The brush of a pool robot is split in two halves on one axis. Something between them must carry both inner ends.

Datum: the brush axis and the plane midway between the halves.
- Above: two bosses, 51.6 over the axis and 36 apart fore and aft, for 3.5 mm screws from below. Round them the bay's ceiling curves at R56.5 about the axis.
- Each half: a plain bearing bore in HDPE, 12.0 at its mouth, 13.5 deep, narrowing at 0.55° a side. The mouths lie 5.5 from the mid-plane, in flanges 22 across.
- Fins sweep R52.5 from 7 outside the mid-plane.
- Each half turns at 105 rpm, also one against the other, and loads its bore with about 5 N across the axis.
- Sandy pool water is the only lubricant.
- 20,000 a year.

I make a single acetal hanger with a peg on each side. Acetal runs wet without grease, and at 105 rpm the pegs slide at only 65 mm/s.

The stem is 22 wide fore and aft, the way the brush drags, but only 3.6 thick, so it fits between the halves. Ten newtons at 51.6 mm give it less than 2 MPa. Its foot is 44 × 9 × 3 with two screw holes and stays 2.5 clear of the fins. Its upper ends clear the bay's ceiling by 0.4. A foot of 46 would leave them 0.02, too little for two mouldings: they could touch before the foot seats on its bosses.

The pegs start at 11.75 mm and carry the same draft as the bores, so the play stays 0.25 along their length. They end 1.2 short of the bore's floor. A 14.6 mm collar faces each flange with a 0.4 gap. Both pegs are cored at 7.8 mm, to avoid sinks and keep them round.

The mould parts on the mid-plane; one slide forms the screw holes.

The model, in FreeCAD:

```python
"""Brush support. Hangs from the middle of the brush bay and carries the inner ends of both brush halves.

x runs along the brush axis, from the plane midway between the halves; y runs fore and aft, and z up.
The origin is the robot's, not the brush's: the brush axis lies at y = 129.25, z = 51.42.
"""

import math
import FreeCAD as App
import Part
from FreeCAD import Vector

DRAFT = 0.7
SEAT_DRAFT = 0.55
WALL = 3.0
SCREW_CLEAR = 3.9
MODULE, PINION_TEETH, WHEEL_TEETH = 2.0, 26, 68
BRUSH_MODULE, BRUSH_TEETH, RING_TEETH = 1.5, 16, 80
AXLE_Y = MODULE * (PINION_TEETH + WHEEL_TEETH) / 2
AXLE_Z = 84.0
BRUSH_ARM, BRUSH_ANGLE = BRUSH_MODULE * (RING_TEETH - BRUSH_TEETH) / 2, 42.75
BRUSH_Y = AXLE_Y + BRUSH_ARM * math.cos(math.radians(BRUSH_ANGLE))
BRUSH_Z = AXLE_Z - BRUSH_ARM * math.sin(math.radians(BRUSH_ANGLE))
SUPPORT_PITCH, SUPPORT_Z = 36.0, 103.0
BRUSH_IN = 7.0
PEG_BORE, PEG_FLANGE = 12.0, 1.5
SPIGOT_L = 14.0


def lean(length, angle=DRAFT):
    return abs(length) * math.tan(math.radians(angle))


def peg(y, z, x0, x1, d, angle=DRAFT):
    """A boss or core pin lying across the robot, d across at x0 and drafted toward x1."""
    return Part.makeCone(d / 2, d / 2 - lean(x1 - x0, angle), abs(x1 - x0), Vector(x0, y, z), Vector(x1 - x0, 0, 0))


# The foot ends 4 past its screws, which keeps its upper ends 0.4 off the bay's round ceiling
foot, reach, collar, tip = SUPPORT_Z, SUPPORT_PITCH / 2 + 4, BRUSH_IN - PEG_FLANGE - 0.4, BRUSH_IN + SPIGOT_L - 3.2

# The stem is widest at the middle plane and drafted toward both faces
outline = [(0, -11), (1.8, -10.95), (1.8, 10.95), (0, 11), (-1.8, 10.95), (-1.8, -10.95), (0, -11)]
profile = Part.makePolygon([Vector(x, BRUSH_Y + y, BRUSH_Z) for x, y in outline])
stem = Part.Face(profile).extrude(Vector(0, 0, foot - 1 - BRUSH_Z))

solids = [Part.makeBox(9, 2 * reach, WALL, Vector(-4.5, BRUSH_Y - reach, foot - WALL))]
cuts = []
for s in (1, -1):
    solids += [peg(BRUSH_Y, BRUSH_Z, 0, s * 1.8, 24), peg(BRUSH_Y, BRUSH_Z, 0, s * collar, 14.6)]
    solids += [peg(BRUSH_Y, BRUSH_Z, s * collar, s * (tip - 1), PEG_BORE - 0.25, SEAT_DRAFT),
               peg(BRUSH_Y, BRUSH_Z, s * (tip - 1), s * tip, PEG_BORE - 0.5, 30)]
    cuts.append(peg(BRUSH_Y, BRUSH_Z, s * tip, s * 1.3, 7.8))
    cuts.append(Part.makeCylinder(SCREW_CLEAR / 2, WALL + 2, Vector(0, BRUSH_Y + s * SUPPORT_PITCH / 2, foot - WALL - 1)))

support = stem.multiFuse(solids).removeSplitter()
for c in cuts:
    support = support.cut(c)

result = support.removeSplitter()
Part.show(result)
```
